Finger for a three-jaw gripper that holds steel shafts by a 60 mm round seat. The origin is on the mounting face, midway between its two screws; x points away from the shaft.

1. Mount: a flat pad from x = −25.5 to 32 mm, 26.94 mm wide. Two M10 × 35 cap screws at x = ±16 mm need 13 mm of thread, which starts 3 mm below the pad. Centring sleeves of 13.98 mm stand 2.6 mm proud around them.
2. Shaft: its axis, square to the pad, is at x = −64.5 mm when gripped. It enters from above and may be slightly off centre.
3. A fixed cover lies 2 mm below the pad's level, inward of the pad.
4. Grip: 5,700 N outward, thousands of times a week, in a dry shop with chips.
5. 1,500 a year, and replaced when worn.

This is a wearing piece that must be cheap to replace. I mill it from C45 flat bar and induction harden only the nose, where shafts rub.

The gripping face is hollowed to a 30 mm radius, so it fits the shaft instead of touching along a line. It is 25 mm wide and about 27 mm high: 5,700 / (25 × 27) = 8.4 MPa. Above it, a 30° lead-in over the top 3 mm guides a shaft that arrives off centre. It starts at the gripping face's own 30 mm radius, 32 mm above the mounting face, and opens to a radius of 31.7 mm at the top. A ledge between the two, even one of 1.2 mm, would face the incoming shaft: an end that slides down the lead-in would land on it, up to 1.2 mm outside the gripping face, instead of going in.

The screw heads sit 19 mm above the mounting face, so a 35 mm screw reaches 16 mm down and gets its 13 mm of thread. Two 14 mm seats, 3 mm deep, take the sleeves and are cut in the same set-up as the gripping face.

The finger is 35 mm high at the nose and slopes down to 12 mm at the back. The overhanging nose rises at 30° from the foot, away from the cover.

The part in CadQuery (millimetres):

```python
"""Top jaw."""

import math
import cadquery as cq

FINGER_PITCH = 32
FINGER_HOLES = (-FINGER_PITCH / 2, FINGER_PITCH / 2)
JAW_END = 32
SLEEVE_SEAT_D, SLEEVE_SEAT_DEPTH = 14, 3
FINGER_W, FINGER_H, FINGER_HEEL_H, FINGER_CREASE = 25, 35, 12, 6
GRIP_R, GRIP_CENTRE = 30, -64.5
GRIP_LEAD_H, GRIP_LEAD_ANGLE = 3, 30
CHIN_START, CHIN_ANGLE = -27.5, 30
FINGER_HOLE_D, FINGER_SEAT_D, FINGER_SEAT_Z = 11, 18, 19

chin_h = (CHIN_START - GRIP_CENTRE) * math.tan(math.radians(CHIN_ANGLE))
finger = (
    cq.Workplane("XZ")
    .polyline([(CHIN_START, 0), (JAW_END, 0), (JAW_END, FINGER_HEEL_H), (FINGER_CREASE, FINGER_H),
               (GRIP_CENTRE, FINGER_H), (GRIP_CENTRE, chin_h)])
    .close()
    .extrude(FINGER_W / 2, both=True)
)

# Hollow gripping face, with a lead-in that starts at its own radius, so that no ledge catches the shaft
finger = finger.cut(cq.Workplane("XY").center(GRIP_CENTRE, 0).circle(GRIP_R).extrude(FINGER_H))
lead_in = cq.Solid.makeCone(
    GRIP_R,
    GRIP_R + GRIP_LEAD_H * math.tan(math.radians(GRIP_LEAD_ANGLE)),
    GRIP_LEAD_H,
    pnt=cq.Vector(GRIP_CENTRE, 0, FINGER_H - GRIP_LEAD_H),
)
finger = finger.cut(cq.Workplane(obj=lead_in))

hole_points = [(x, 0) for x in FINGER_HOLES]
finger = (
    finger.copyWorkplane(cq.Workplane("XY", origin=(0, 0, FINGER_H)))
    .pushPoints(hole_points)
    .cboreHole(FINGER_HOLE_D, FINGER_SEAT_D, FINGER_H - FINGER_SEAT_Z)
    .copyWorkplane(cq.Workplane("XY"))
    .pushPoints(hole_points)
    .circle(SLEEVE_SEAT_D / 2)
    .cutBlind(SLEEVE_SEAT_DEPTH)
)

result = finger
```
